- Carries one propeller of a toy drone and turns it from a gear at the foot.
- Origin: the shaft's foot, on its axis; z up; mm.
- Gear: nylon hub with a 2.0 bore, z 0 to 5.1, pressed on.
- Two oiled bronze bushes of 2.0 bore, at z 5.5 to 8 and 22.9 to 25.4.
- Loose spacer of 2.1 bore, z 25.4 to 29.9.
- Propeller: 2.0 bore from z 29.9 to 44.1. A flat land inside it, 0.73 from the axis, fills one side from z 38.3 upward. A 1.2 screw crosses the hub at z 41, square to that land.
- Loads: 7.4 mN m, 0.61 N lift, up to 7,200 rpm, and crashes.
- Damp grass; no seals.
- 400,000 a year.

Running in bronze on damp grass asks for a hard surface that resists rust, so I use 420 stainless steel, hardened and ground. At 400,000 a year the blank is cut and pointed from wire.

The running diameter is 1.97 mm, 0.03 mm under the bushes' bore. The lowest 5 mm is knurled to 2.1 mm and bites into the gear's bore. The gear goes on from the foot, so the knurl never has to pass a bush.

At the top, a flat 7 mm long and 0.7 mm from the axis drives the propeller and turns it to the one position where the screw holes line up. The cross hole is 1.25 mm and carries the lift through the screw.

Torque is no problem: 7.4 N mm in the plain round gives 5 MPa. The hole leaves 0.36 mm on either side, but it lies inside the hub; a hard crash would bend the shaft at the upper bush.

The model, in CadQuery:

```python
"""Rotor shaft."""

import cadquery as cq

SHAFT_D, SHAFT_Z, SHAFT_L = 1.97, -8.5, 44
KNURL_D, KNURL_L = 2.1, 5
SHAFT_FLAT, SHAFT_FLAT_L = 0.7, 7  # from the axis; it clocks and drives the propeller
CROSS_SCREW_Z = 32.5
CROSS_HOLE = 1.25

knurl = cq.Workplane("XY").circle(KNURL_D / 2).extrude(KNURL_L)
flat = cq.Workplane("XY", origin=(0, SHAFT_FLAT, SHAFT_L - SHAFT_FLAT_L)).box(
    SHAFT_D, SHAFT_D, SHAFT_FLAT_L, centered=(True, False, False)
)
cross_hole = (
    cq.Workplane("XZ", origin=(0, 0, CROSS_SCREW_Z - SHAFT_Z))
    .circle(CROSS_HOLE / 2)
    .extrude(SHAFT_D, both=True)
)

shaft = (
    cq.Workplane("XY")
    .circle(SHAFT_D / 2)
    .extrude(SHAFT_L)
    .union(knurl)
    .faces("<Z or >Z")
    .edges()
    .chamfer(0.25)
    .cut(flat)
    .cut(cross_hole)
)

result = shaft
```
